- This is the outer shell of a centrifuge's hinged lid. People see it, grip it and lean on it.
- Datum: rotor axis, z up from the bench, x to the front, lid shut.
- It turns by 90° about an axis at x -88, z 111.75. Hinge heels rise to z 120.9 behind that axis.
- An inner liner, 2.5 mm thick, is screwed up into it from below. The screw heads bear on the liner's underside at (-60, ±82, z 141) and (48, ±80, z 127).
- The liner's central chimney reaches z 166.
- A clear disc, 27 mm across and 2 mm thick, sits above the rotor axis as a window.
- In front it meets the body's nose along a seam from (x 54.5, z 77) to (77.5, 119.5), then rising at 36°. Leave a visible gap of 1 to 1.5 mm.
- The nose reaches 106 mm to each side at z 10, and its sides lean inward by 2°; the lid's sides run flush with them. Behind the seam the body is narrower, 104 mm to each side at z 10 with a lean of 3°, and stands inside the lid's skirts up to z 108.
- Load: 100 N from a hand at the front.
- Wiped with 70 % ethanol; 4,000 a year; whole machine at most 240 mm wide and 200 mm high.

A domed shell with deep skirts hides the liner and hinge from all sides but the rear, and stiffens itself against the leaning hand. It is moulded in PC-ABS V0 with 2.5 mm walls, and the tool parts along the rim.

- Four cored bosses, 7 mm across with 2.8 mm pilots, reach down to the liner. They take 3.5 mm thread-forming screws from below, so no screw shows outside.
- The front edge follows the body's seam at a distance of 1.2 mm.
- The rear wall stops at z 121.4, half a millimetre above the hinge heels.
- The window drops in from outside onto a ledge 2 mm wide, with 0.35 mm round it for glue. Its seat is tilted by 6° to follow the dome.
- The long upper edges are rounded by 1.2 mm.

CAD program (FreeCAD, mm):

```python
"""Lid."""

import math

import FreeCAD as App
import Part
from FreeCAD import Vector

WALL, BLEND, SPAN = 2.5, 1.2, 110
EDGE = ((-105, 147.5), (-60, 150), (-14, 147), (31, 138), (74, 116.5), (105, 85), (125, 49), (142, 0))
CROWN = ((-105, 175.5), (-60, 176.5), (-8, 174.5), (44, 164.5), (99.5, 136.5), (129, 99), (150, 54), (172.5, 0))
HEM, NOSE_HALF, NOSE_LEAN = 10, 106, 2  # the nose's lower edge, its half width there, the lean of its sides
SEAM_FOOT, SEAM_KNEE, SEAM_SLOPE, SEAM_GAP = (54.5, 77), (77.5, 119.5), 36, 1.2
SKIRT_BACK, SKIRT_MID, LID_LEAN = (-97.5, 92.5), (-20, 93), 3
DECK = 108
BOSS_D = 7
PILOT_D = 2.8
SHEET_T = 2
WIRE = 1.5
COIL_D = 6
HINGE_X = -88
HINGE_Z = DECK + (COIL_D + WIRE) / 2
EYE_D = 4.2
HEEL = EYE_D / 2 + SHEET_T
HEEL_T = 5
LID_EDGE = HINGE_Z + HEEL + HEEL_T + 0.5
LID_SCREWS = ((-60, -82, 141), (-60, 82, 141), (48, -80, 127), (48, 80, 127))
GLASS = App.Placement(Vector(0, 0, 173.3), App.Rotation(Vector(0, 1, 0), 6))  # flat in the domed lid
GLASS_D, GLASS_T = 27, 2


def slope(degrees):
    return math.tan(math.radians(degrees))


def turned(*points):
    """A solid of revolution about z from (radius, height) corners."""
    corners = [Vector(r, 0, z) for r, z in points]
    face = Part.Face(Part.makePolygon(corners + corners[:1]))
    return face.revolve(Vector(0, 0, 0), Vector(0, 0, 1), 360)


def across(*points, half=130):
    """A side outline (x, z), drawn out to both sides."""
    corners = [Vector(x, -half, z) for x, z in points]
    return Part.Face(Part.makePolygon(corners + corners[:1])).extrude(Vector(0, 2 * half, 0))


def boss(d, bore, height, draft=0.6):
    """A cored boss that stands on its free end and widens toward its root."""
    return turned((bore / 2, 0), (d / 2, 0), (d / 2 + height * slope(draft), height), (bore / 2 - (height - 8) * slope(draft), height), (bore / 2, 8))


def skin(grow):
    """All that lies under the outer skin, or under one that stands off it."""
    sections = []
    for y, points, slant in ((-SPAN, EDGE, 1.12), (0, CROWN, 1), (SPAN, EDGE, 1.12)):
        line = Part.BSplineCurve()
        line.interpolate([Vector(x, y, z) for x, z in points])
        length = line.length()
        moved = []
        for k in range(13):
            u = line.parameterAtDistance(length * (k / 12), line.FirstParameter)
            point, along = line.getD1(u)
            along.normalize()
            moved.append(point + Vector(-along.z, 0, along.x) * (grow * slant))
        top = Part.BSplineCurve()
        top.interpolate(moved)
        below = Part.makePolygon([moved[-1], Vector(moved[0].x, y, -10), moved[0]])
        sections.append(Part.Wire([top.toShape()] + below.Edges))
    return Part.makeLoft(sections, True, False, False, 8)


def between_sides(half, lean):
    """The room between two side walls that lean inward from the hem."""
    low, high = HEM - 10, HEM + 180
    foot = half + 10 * slope(lean)
    head = foot - 190 * slope(lean)
    corners = [Vector(-200, y, z) for y, z in ((-foot, low), (foot, low), (head, high), (-head, high), (-foot, low))]
    return Part.Face(Part.makePolygon(corners)).extrude(Vector(400, 0, 0))


def seam_line(shift):
    """Foot, knee and far end of the seam between nose and lid, moved into the nose by shift."""
    foot = Vector(SEAM_FOOT[0], 0, SEAM_FOOT[1])
    knee = Vector(SEAM_KNEE[0], 0, SEAM_KNEE[1])
    side = (knee - foot).normalize()
    top = Vector(math.cos(math.radians(SEAM_SLOPE)), 0, math.sin(math.radians(SEAM_SLOPE)))
    a, b = Vector(side.z, 0, -side.x), Vector(top.z, 0, -top.x)
    knee = knee + (a + b) * (shift / (1 + a.dot(b)))
    return foot + a * shift, knee, knee + top * 140


def under_lid():
    """All that lies below the lid's rim: the skirt's arc, then the seam."""
    foot, knee, far = seam_line(-SEAM_GAP)
    back = Vector(SKIRT_BACK[0], 0, SKIRT_BACK[1])
    arc = Part.Arc(back, Vector(SKIRT_MID[0], 0, SKIRT_MID[1]), foot).toShape()
    rest = Part.makePolygon([foot, knee, far, Vector(far.x, 0, 0), Vector(-150, 0, 0), Vector(-150, 0, SKIRT_BACK[1]), back])
    face = Part.Face(Part.Wire([arc] + rest.Edges))
    return face.translated(Vector(0, -150, 0)).extrude(Vector(0, 300, 0))


def lid_body(inset):
    back = SKIRT_BACK[0] + inset
    body = skin(-inset).common(between_sides(NOSE_HALF - inset, NOSE_LEAN))
    body = body.common(across((back - 30 * slope(LID_LEAN), SKIRT_BACK[1] - 30), (115, SKIRT_BACK[1] - 30), (115, SKIRT_BACK[1] + 100),
                              (back + 100 * slope(LID_LEAN), SKIRT_BACK[1] + 100)))
    # the top edge of the rear wall
    rear = [e for e in body.Edges
            if e.BoundBox.YLength > 150 and e.CenterOfMass.x < -80 and e.CenterOfMass.z > 100]
    body = body.makeFillet(5 - inset, rear)
    if not inset:
        # the long top edges of the two sides
        sides = [e for e in body.Edges
                 if e.BoundBox.XLength > 150 and abs(e.CenterOfMass.y) > 90 and e.CenterOfMass.z > 100]
        body = body.makeFillet(BLEND, sides)
    return body


def make_lid():
    solids = [boss(BOSS_D, PILOT_D, 25).translated(Vector(x, y, z + WALL)) for x, y, z in LID_SCREWS]
    seat = turned((0, -GLASS_T - 2), (GLASS_D / 2 + 1, -GLASS_T - 2), (GLASS_D / 2 + 3, 0), (0, 0))
    solids.append(seat.transformed(GLASS.toMatrix()))
    room = lid_body(WALL).cut(solids)
    # the rear wall ends above the hinge
    opening = Part.makeBox(20, 240, 60, Vector(HINGE_X - 20, -120, LID_EDGE - 60))
    room = room.fuse(opening.common(between_sides(NOSE_HALF - WALL, NOSE_LEAN))).removeSplitter()

    r = GLASS_D / 2 + 0.35
    pocket = turned((0, -8), (r - 1.2, -8), (r - 2.5, -GLASS_T), (r - 0.5, -GLASS_T), (r + 0.5, GLASS_T), (0, GLASS_T))
    lid = lid_body(0).cut([under_lid(), room])
    return lid.cut(pocket.transformed(GLASS.toMatrix())).removeSplitter()


result = make_lid()
Part.show(result)
```
